- A drone's leg retracts on a bracket recessed into its belly. This part keeps rain out of the hull around that bracket.
- Datum: hull centre at the waist, y aft, z up.
- Bracket: x 94 to 152, y ±20, top at z -39. Three M4 bolts go up through its top at (105, 0) and (147, ±16) into a metal plate above.
- In front of it is a 24 mm wide servo cover, centred on x 112, with a round nose ending at y -82. A lead leaves upward at (112, -73) through a 9 mm grommet made for a 3 mm wall.
- Belly skin: 1.6 mm thick, surface data supplied. Its opening clears the bracket and cover by 2.65 mm all round.
- Bulkhead: a flat plate at x 89.35 to 91.35, with 5.3 mm holes at y ±17, z -44.
- Landing: 570 N upward on the leg. Rain, -20 to +45 °C.
- 40 a year.

The well is a deep box of odd outline that has to end flush with a curved belly. Printed PA12 follows both without tooling.

Inside, it clears bracket and servo cover by 0.5 mm. The walls are 2 mm, which leaves 0.15 mm of glue in the skin's opening. The ceiling is 3 mm: it suits the grommet, and the bolts clamp it between bracket and metal plate, so the nylon is squeezed and doesn't have to carry the leg in bending.

A flange 8 mm wide and 2.2 mm thick lies against the inside of the skin and gives the bond its area. It stops at x 91.5, because beside the bracket the inner wall is bonded flat to the bulkhead instead. Two 5 mm pegs on that wall enter the bulkhead's holes and hold it in place while the glue sets.

Beside the servo cover the inner wall stands 6.15 mm clear of the bulkhead. The flange runs on into that gap and leaves 0.15 mm for glue, which gives the wall 6 mm of it. Without it, for some 50 mm only the glue in the skin's 1.6 mm edge would keep the rain out.

CAD program (build123d, mm):

```python
"""Right retract well: the one on +x, which is at the right as seen from the front."""

import math
from bisect import bisect
from functools import cache
from itertools import accumulate
from build123d import *

BOND = 0.15  # glue line
M4_CLEAR = 4.5
PEG = 5
WAIST = 439
ARM_AZIMUTHS = (0, 60, 120, 180, 240, 300)  # the hull's six arm stubs
HULL_HOLLOW_R, HULL_FLARE, HULL_FULLNESS = 160, 5.13, 2.5
HULL_TOP = ((-60, 54), (0, 57), (60, 54), (100, 48.5), (130, 42), (160, 34), (190, 27.5), (215, 24))
HULL_BELLY = ((-40, 103.5), (0, 104), (40, 103.5), (65, 101.5), (90, 95), (120, 79), (145, 58), (165, 42), (190, 27.5), (215, 22))
HULL_SECTIONS = ((200, 6.1), (193, 7.2), (185, 8.6), (176, 10.2), (166, 12), (155, 13.8), (143, 15.8), (130, 17.7), (116, 19.6), (102, 21.2),
                 (88, 22.7), (74, 24), (60, 25.3), (46, 26.5), (33, 27.5), (21, 28.4), (11, 29.2), (4, 29.7), (0, 30))
BELLY_DRAFT = 0.05  # the share of its curve that the belly loses at the waist, so that the skin comes off the form on which it is shaped
SWELL_X, SWELL_LONG, SWELL_WIDE, SWELL_DEEP = 140, 52, 55, 13
SHELL_WALL = 1.6
LINING = -SHELL_WALL - BOND  # where bonded fittings meet the inside of the skin
LINER_WALL = 2.2
BULKHEAD_T = 2
BULKHEAD_PEG = (17, -44)
PIVOT_X = 127
PIVOT_Z = 345.5
BRACKET_IN = -33
BRACKET_TOP = 54.5
BRACKET_W = 40
BRACKET_EAR = 25
BRACKET_BOLTS = ((-22, 0), (20, -16), (20, 16))
SERVO_AT = (-15, 26.5)
WELL_WALL, WELL_CEILING, WELL_FLANGE, WELL_PLAY, WELL_GROMMET = 2, 3, 8, 0.5, 9
FAIRING_W, FAIRING_NOSE = 24, -70
LOW = (Align.CENTER, Align.CENTER, Align.MIN)


def polar(radius, angle, centre=(0, 0)):
    return (centre[0] + radius * math.cos(math.radians(angle)), centre[1] + radius * math.sin(math.radians(angle)))


def spaced(points, count):
    """Points at even steps along a fine polyline, and the step."""
    run = [0, *accumulate(map(math.dist, points, points[1:]))]
    spots = [(bisect(run, s := run[-1] * k / count) - 1, s) for k in range(1, count)]
    inner = [tuple(a + (b - a) * (s - run[i]) / (run[i + 1] - run[i]) for a, b in zip(points[i], points[i + 1])) for i, s in spots]
    return [points[0], *inner, points[-1]], run[-1] / count


@cache
def curve(rows):
    """A smooth function through rows of (x, value)."""
    spline = Edge.make_spline([(x, v) for x, v in rows], parameters=[x for x, _ in rows]).geom_adaptor()
    return lambda x: spline.Value(x).Y()


def hull_width(x, y):
    """0 on the ridge of an arm stub, 1 on the star-shaped waist line."""
    return (math.hypot(x, y) / HULL_HOLLOW_R) ** HULL_FLARE * abs(math.sin(3 * math.atan2(y, x)))


def hull_ridge(x, y, side):
    """The height (side 1) or depth (side -1) of the hull's ridge at this radius; the belly swells over the retracts."""
    if side > 0:
        return curve(HULL_TOP)(math.hypot(x, y))
    swell = max(1 - ((abs(x) - SWELL_X) / SWELL_LONG) ** 2 - (y / SWELL_WIDE) ** 2, 0)
    return curve(HULL_BELLY)(math.hypot(x, y)) + SWELL_DEEP * swell ** 2


def hull_profile(side):
    """Where the hull's curve starts at the waist, and its height from there to the ridge."""
    start = BELLY_DRAFT if side < 0 else 0
    return start, (1 + start ** HULL_FULLNESS) ** (1 / HULL_FULLNESS) - start


def hull_point(x, y, side=1):
    start, full = hull_profile(side)
    share = (max(1 - hull_width(x, y) ** HULL_FULLNESS, 0) + start ** HULL_FULLNESS) ** (1 / HULL_FULLNESS) - start
    return (x, y, side * hull_ridge(x, y, side) * share / full)


def hull_normal(x, y, z, side=1):
    start, full = hull_profile(side)

    def level(x, y, z):
        return hull_width(x, y) ** HULL_FULLNESS + (start + full * abs(z) / hull_ridge(x, y, side)) ** HULL_FULLNESS

    d = 0.01
    return Vector(level(x + d, y, z) - level(x - d, y, z), level(x, y + d, z) - level(x, y - d, z), level(x, y, z + d) - level(x, y, z - d)).normalized()


@cache
def hull_rib(spine, rim, side, flat):
    """Points from the waist at rim up to the ridge over spine, each with the way in which it grows; flat keeps that way in the rib's plane."""
    shares = [round(math.cos(k * math.pi / 160), 12) ** (2 / HULL_FULLNESS) for k in range(1, 81)]
    points, step = spaced([(*rim, 0), *(hull_point(*(a + (b - a) * f for a, b in zip(spine, rim)), side) for f in shares)], 12)
    across, rib = (Vector(rim) - Vector(spine)).normalized(), []
    for point in points:
        normal = hull_normal(*point, side)
        way = across * normal.dot(across) + Vector(0, 0, normal.Z) if flat else normal
        rib.append((Vector(point), way / way.dot(normal)))
    return rib, step


@cache
def hull_sector(azimuth, out):
    """One sixth of the skin and its mouth: a loft through rings that fold from the stub's mouth to the hollows between the arms."""
    rings = []
    for k, (spine, angle) in enumerate(HULL_SECTIONS):
        radius = HULL_HOLLOW_R / math.sin(math.radians(3 * angle)) ** (1 / HULL_FLARE)
        foot, ring = polar(spine if k else radius * math.cos(math.radians(angle)), azimuth), []
        for side, hand in ((1, 1), (1, -1), (-1, -1), (-1, 1)):
            rib, step = hull_rib(foot, polar(radius, azimuth + hand * angle), side, k == 0)
            points = [point + way * out for point, way in rib]
            lead = (points[-1] * 3 - points[-2] * 4 + points[-3]) / 2
            ring.append(Edge.make_spline(points, [(0, 0, side * step), lead], parameters=list(range(13)), scale=False))
        rings.append(ring)
    faces = Shell.make_loft([Wire(ring) for ring in rings]).faces()
    return {side: ([f for f in faces if f.position_at(0.5, 0.5).Z * side >= 0], [e for e in rings[0] if (e @ 1).Z * side >= 0]) for side in (1, 0, -1)}


@cache
def hull(side, out=0.0):
    """The solid core above (side 1) or below (-1) the waist, or all of it (0), grown by out; its arm stubs are drawn longer than the real ones."""
    faces, waist = [], []
    for azimuth in ARM_AZIMUTHS:
        pattern = 60 if azimuth % 180 else 0
        sheets, mouth = hull_sector(pattern, out)[side]
        sill = [Edge.make_line(mouth[0] @ 0, mouth[1] @ 0)] if side else []
        turn = Rot(0, 0, azimuth - pattern)
        faces += [turn * f for f in (*sheets, Face(Wire(mouth + sill)))]
        waist += [turn * e for e in (*sill, *(e for f in sheets for e in f.edges() if abs((e @ 0.5).Z) < 1e-4))]
    return Solid(Shell(faces + [Face(Wire(waist))] if side else faces))


def skin(side, inner, outer, tool):
    """The layer of the hull between two depths, as far as it lies in tool."""
    return (hull(side, outer) & tool) - hull(side, inner)


def prism(sketch, z0, z1):
    return Compound([Solid.extrude(Pos(0, 0, z0) * face, (0, 0, z1 - z0)) for face in sketch.faces()])


BULKHEAD_PEGS = [(s * BULKHEAD_PEG[0], BULKHEAD_PEG[1]) for s in (-1, 1)]
PIVOT_DROP = PIVOT_Z - WAIST
WELL_TOP = PIVOT_DROP + BRACKET_TOP + WELL_CEILING
BULKHEAD_X = PIVOT_X + BRACKET_IN - WELL_PLAY - WELL_WALL - BOND - BULKHEAD_T
SERVO_LEAD_AT = (PIVOT_X + SERVO_AT[0], FAIRING_NOSE - 3)


def well_outline(grow=0.0):
    """Room for the bracket, and in front of it for the servo's fairing."""
    with BuildSketch() as outline:
        with Locations((PIVOT_X + (BRACKET_IN + BRACKET_EAR) / 2, 0)):
            RectangleRounded(BRACKET_EAR - BRACKET_IN + 2 * grow, BRACKET_W + 2 * grow, 1.6 * grow)
        with Locations((PIVOT_X + SERVO_AT[0], FAIRING_NOSE / 2)):
            SlotCenterToCenter(-FAIRING_NOSE, FAIRING_W + 2 * grow, rotation=90)
    return outline.sketch


@cache
def make_right_retract_well():
    """Closes the hull over the retract. Its walls and flange are bonded into the belly, its inner wall to the bulkhead, which sits on two pegs."""
    with BuildSketch() as flange:
        add(well_outline(WELL_PLAY + WELL_WALL + WELL_FLANGE))
        split(bisect_by=Plane.YZ.offset(PIVOT_X + BRACKET_IN - WELL_PLAY - WELL_WALL))  # a glue line short of the bulkhead
    with BuildPart() as well:
        add(prism(well_outline(WELL_PLAY + WELL_WALL), -110, WELL_TOP) & hull(-1))
        add(skin(-1, LINING - LINER_WALL, LINING, prism(flange.sketch, -110, WELL_TOP - 1)))
        add(prism(well_outline(WELL_PLAY), -110, WELL_TOP - WELL_CEILING), mode=Mode.SUBTRACT)
        with Locations((PIVOT_X, 0, WELL_TOP)), Locations(*BRACKET_BOLTS):
            Cylinder(M4_CLEAR / 2, 8, mode=Mode.SUBTRACT)
        with Locations((*SERVO_LEAD_AT, WELL_TOP)):
            Cylinder(WELL_GROMMET / 2, 8, mode=Mode.SUBTRACT)
        with Locations(Plane.YZ.offset(BULKHEAD_X)), Locations(*BULKHEAD_PEGS):
            Cylinder(PEG / 2, BULKHEAD_T + 1, align=LOW)
    return well.part


result = make_right_retract_well()
```
